- Closes the top of a hollow post on a tracked cart and holds the socket of a camera mast upright.
- The post is a rectangular tube, 70 x 40 mm outside, with 2 mm walls and 4 mm corner radii.
- The socket has a 41 mm shoulder and below it a 35 mm spigot, 31 mm long, that reaches down into the post.
- Taking the post's centre as datum, the mast's axis lies 5 mm towards the load tub, on the long centre line.
- The tub is fitted after the cap. Its end wall lies flat against the post's 40 mm face on that side and rises past the cap.
- A handle's strut, also fitted after the cap, is welded flat against the opposite 40 mm face and reaches up to the cap's underside.
- Mast and camera weigh 1.4 kg, with their centre of mass 510 mm above the post. Allow for a 3 g jolt sideways.
- Rain and mud; 50 needed a year.

A 3 g jolt on 1.4 kg at 510 mm tips the socket with 21 N m. Its 41 mm shoulder passes this on as about 510 N at one edge, so the cap has to be stiff and well supported.

I cut it by laser from 6 mm S235 to the post's own outline, 70 x 40 mm with 4 mm corners. It lies flush all round, and its edge can be welded to the post's walls. On both 40 mm faces the weld must be ground flush before strut and tub are fitted, or it would hold the strut's end and the tub's end wall off the post.

The hole is 35.3 mm, which leaves the spigot 0.3 mm to be set plumb before welding. Only 2.35 mm of plate remains on each long side. That is acceptable because these strips lie right over the post's 2 mm walls, and the hole stays just inside them. The shoulder then bears almost directly on the post.

The hole sits 5 mm off centre, so the cap must go on the right way round.

The model, in FreeCAD:

```python
"""Mast cap."""

import FreeCAD as App
import Part
from FreeCAD import Vector

TUBE = 40
TUBE_T = 2
BASE_X = -495
POST_W = 70
CAP_T = 6
PILOT_PLAY = 0.3
MAST_X = -455
SOCKET_SPIGOT_D = 35
POST_X = BASE_X + POST_W / 2


def post_cap(*holes):
    cap = Part.makeBox(POST_W, TUBE, CAP_T, Vector(-POST_W / 2, -TUBE / 2, 0))
    corners = [e for e in cap.Edges if abs(e.CenterOfMass.z - CAP_T / 2) < 1e-6]
    cap = cap.makeFillet(2 * TUBE_T, corners)
    for x, d in holes:
        cap = cap.cut(Part.makeCylinder(d / 2, CAP_T + 2, Vector(x - POST_X, 0, -1)))
    return cap


result = post_cap((MAST_X, SOCKET_SPIGOT_D + PILOT_PLAY))
Part.show(result)
```
